This rod joins the piston of a small air cylinder to its tool plate. Put z = 0 at the piston's front face, with the plate toward positive z.

- Piston: 7.5 mm long, with a 6.05 mm hole. Behind it an M6 nut, 12 mm long and plain for its first 3 mm, takes 5 N m, so the rod must be held meanwhile. A 6 × 1 O-ring in the rear mouth of the piston's hole seals on the rod, which must be smooth there, down to z = −7.5.
- Plate: back at z = 37.1, with a 10 H8 pilot 1.5 mm deep. An M6 × 20 screw comes through it, its head seated at z = 40.6.
- Bush: 10 mm bore, from z = 16.2 to 24.2 with the rod drawn in. A lip seal and wiper then reach up to z = 30.1 and need an unbroken surface.

Stroke is 15 mm. Loads are 491 N of push, about 3,500 N in stopping, and 50 N sideways at z = 45.1. Make 10,000 a year.

The surface must stay smooth and rust-free under a lip seal, so I choose 303 stainless, turned at both ends from bright bar and ground centreless to 9.96 mm. That leaves 0.04 mm in the bush.

Fully out, the side load bends the rod at the bush's mouth with 50 × 35.9 = 1,800 N mm, or about 19 MPa in the solid section. The diameter is ample.

The 6 mm stud is 19.5 mm long, threaded over its last 10.5 mm, so a plain shank, 9 mm long, centres the piston and carries the O-ring. At 5 N m it carries about 4,200 N, or 207 MPa. Annealed 303 yields at about that stress, so the bar must be cold-drawn, with a proof stress of at least 400 MPa. The stud then holds even if all 3,500 N of stopping come on top: 7,700 / 20.1 = 383 MPa.

The front end has an M6 thread to 20 mm depth behind an 8 mm relief, which gives the plate's screw 10 mm to stretch in. Two flats, 9 mm apart, hold the rod for tightening. They run out at z = 32, about 1.9 mm clear of the wiper. A 20° lead eases the seal on.

CAD program (CadQuery, mm):

```python
"""Piston rod. The piston's shoulder lies at z = 0, its stud below."""

import math
import cadquery as cq

CAP_T = 13.5
BARREL_L = 27.5
PLATE_GAP = 7.5  # behind the retracted plate
LEAD_IN = 0.3
DRILL_POINT = 140
M6 = (6, 1)
THREAD_TIP = 0.7  # chamfer at the tip of a thread, in pitches
SPIGOT_L = 3
ROD_D = 10
RUNNING_PLAY = 0.04  # comes off the rods
ROD_SEAT_DEPTH = 1.5  # H8, pilots the plate on the rod
PISTON_FLANGE_T = 0.8
PISTON_GROOVE_W = 2.5
GUIDE_RING_T = 1.5
MAGNET_PLAY = 0.1  # keeps the nut's preload off magnet and guide ring
PISTON_NUT_L = 12
BUFFER_ROOM = 0.8  # from the piston's rim to a spigot; 0.3 J with 10 bar and the payload behind it squash a buffer by 0.7
HUB_GROOVE_W = 1.1
HUB_BEAD_T = 0.8
ROD_RELIEF_D, ROD_RELIEF_L = 6.2, 8  # leaves the centre screw 10 mm to stretch in
ROD_THREAD_L = 20  # M6 inside, KF of ISO 21287
ROD_HOLE_L = 22
ROD_FLATS_AF = 9  # SW of ISO 21287
ROD_FLATS_L = 5
ROD_FLATS_R = 3  # run-out, over which the rod seal slides uncut
ROD_LEAD = 0.5  # 20 degree lead-in for the rod seal
FRONT_CAP_Z = CAP_T + BARREL_L
BODY_L = FRONT_CAP_Z + CAP_T
PLATE_Z = BODY_L + PLATE_GAP
PISTON_Z = CAP_T + SPIGOT_L + BUFFER_ROOM + MAGNET_PLAY  # where piston and nut meet
PISTON_RIM_L = GUIDE_RING_T + PISTON_GROOVE_W + PISTON_FLANGE_T
PISTON_FACE = PISTON_RIM_L + BUFFER_ROOM
HUB_L = HUB_GROOVE_W + HUB_BEAD_T
PISTON_L = PISTON_FACE + HUB_L
ROD_Z = PISTON_Z + PISTON_L
ROD_STUD_L = PISTON_L + PISTON_NUT_L
ROD_L = PLATE_Z + ROD_SEAT_DEPTH - ROD_Z
ROD_RUNNING_D = ROD_D - RUNNING_PLAY


def tan(degrees):
    return math.tan(math.radians(degrees))


def core_d(thread):
    """Tap drill of a thread."""
    return thread[0] - thread[1]


def point_l(d, angle=DRILL_POINT):
    """Length of a drill's point."""
    return d / 2 / tan(angle / 2)


def revolved(points):
    """The solid of an outline of (radius, z) points, turned about z."""
    return cq.Workplane("XZ").polyline(points).close().revolve(360, (0, 0, 0), (0, 1, 0))


def drilled(d, depth, angle=DRILL_POINT):
    """A blind hole down from z = 0, with the drill's point."""
    return revolved([(0, 0), (d / 2, 0), (d / 2, -depth), (0, -depth - point_l(d, angle))])


def tapped(thread, thread_l, hole_l):
    """A blind tapped hole down from z = 0, with a chamfered mouth."""
    major, core = thread[0] / 2, core_d(thread) / 2
    return revolved([(0, 0), (major + LEAD_IN, 0), (major, -LEAD_IN), (major, -thread_l), (core, -thread_l), (core, -hole_l), (0, -hole_l - point_l(2 * core))])


rod_r, stud_r = ROD_RUNNING_D / 2, M6[0] / 2
tip = THREAD_TIP * M6[1]

rod = revolved([
    (0, -ROD_STUD_L),
    (stud_r - tip, -ROD_STUD_L),
    (stud_r, -ROD_STUD_L + tip),
    (stud_r, 0),
    (rod_r - LEAD_IN, 0),
    (rod_r, LEAD_IN),
    (rod_r, ROD_L - ROD_LEAD),
    (rod_r - ROD_LEAD * tan(20), ROD_L),
    (0, ROD_L),
])
rod = rod.cut(tapped(M6, ROD_THREAD_L, ROD_HOLE_L).translate((0, 0, ROD_L)))
rod = rod.cut(drilled(ROD_RELIEF_D, ROD_RELIEF_L).translate((0, 0, ROD_L)))

flat_x = (ROD_FLATS_AF + ROD_D) / 2
flats = (
    cq.Workplane("XZ", origin=(0, 0, ROD_L))
    .pushPoints([(-flat_x, 0), (flat_x, 0)])
    .box(ROD_D, 2 * (ROD_FLATS_L + ROD_FLATS_R), 2 * ROD_D)
    .edges("|Y")
    .fillet(ROD_FLATS_R)
)

result = rod.cut(flats)
```
